- Two of these hold the rear eye of an air cylinder that tilts a vacuum gripper; there are two cylinders. 160 a year.
- Datum: the axis of the level 20 mm pin through eye and lugs.
- The eye is 32 mm wide; the lugs' inner faces stand 33 mm apart. The pin goes in from outside.
- Above: the flat underside of a 60 mm square steel tube, 45 mm from the datum, wall 4 mm. A round-ended slot over each lug, 28.4 × 12.4 mm, sets its place. The slot's length runs square to the pin.
- Below: the eye's flat foot, 33 mm from the datum, swings with the cylinder by −2 to 4.4°.
- Load for each pair: 3,520 N up, 3,180 N down.
- Both holes of a pair must line up, so that the pin slides in by hand.

The slot's 12.4 mm width calls for 12 mm plate. I laser-cut the lug from S235 and weld it to the tube.

A tenon 18 mm wide stands in the slot and places the lug before welding. It is 3.5 mm high, so it stays within the 4 mm wall.

The lug is 48 mm wide and ends in a 24 mm radius about the pin. That leaves 14 mm of steel round the hole and 9 mm to the swinging foot. Half of 3,520 N on the pin's bearing length of 11 mm gives 8 MPa, so strength doesn't decide the size.

Welding would pull finished holes out of line. The laser therefore cuts the hole at only 18 mm, and each pair is bored and then reamed to 20 mm together on the welded tube. The model shows the finished hole; cut at that size, it would leave the reamer no metal to bring the pair into line. A 1 mm countersink on the side that the pin comes from leads it in.

The model, in OpenSCAD:

```openscad
// Lug.

$fn = 96;

PLATE_T = 12;
LEAD_IN = 1;
PIN_D = 20;
LUG_W = 48;
LUG_H = 45;
LUG_TENON = [18, 3.5];

eps = 0.01;

module profile() {
    circle(d = LUG_W);
    translate([-LUG_W / 2, 0])
        square([LUG_W, LUG_H]);
    translate([-LUG_TENON[0] / 2, 0])
        square([LUG_TENON[0], LUG_H + LUG_TENON[1]]);
}

module pin_hole() {
    translate([0, 0, -eps])
        cylinder(d = PIN_D, h = PLATE_T + 2 * eps);
    translate([0, 0, PLATE_T - LEAD_IN])
        cylinder(r1 = PIN_D / 2, r2 = PIN_D / 2 + LEAD_IN + eps, h = LEAD_IN + eps);
}

difference() {
    linear_extrude(PLATE_T)
        profile();
    pin_hole();
}
```
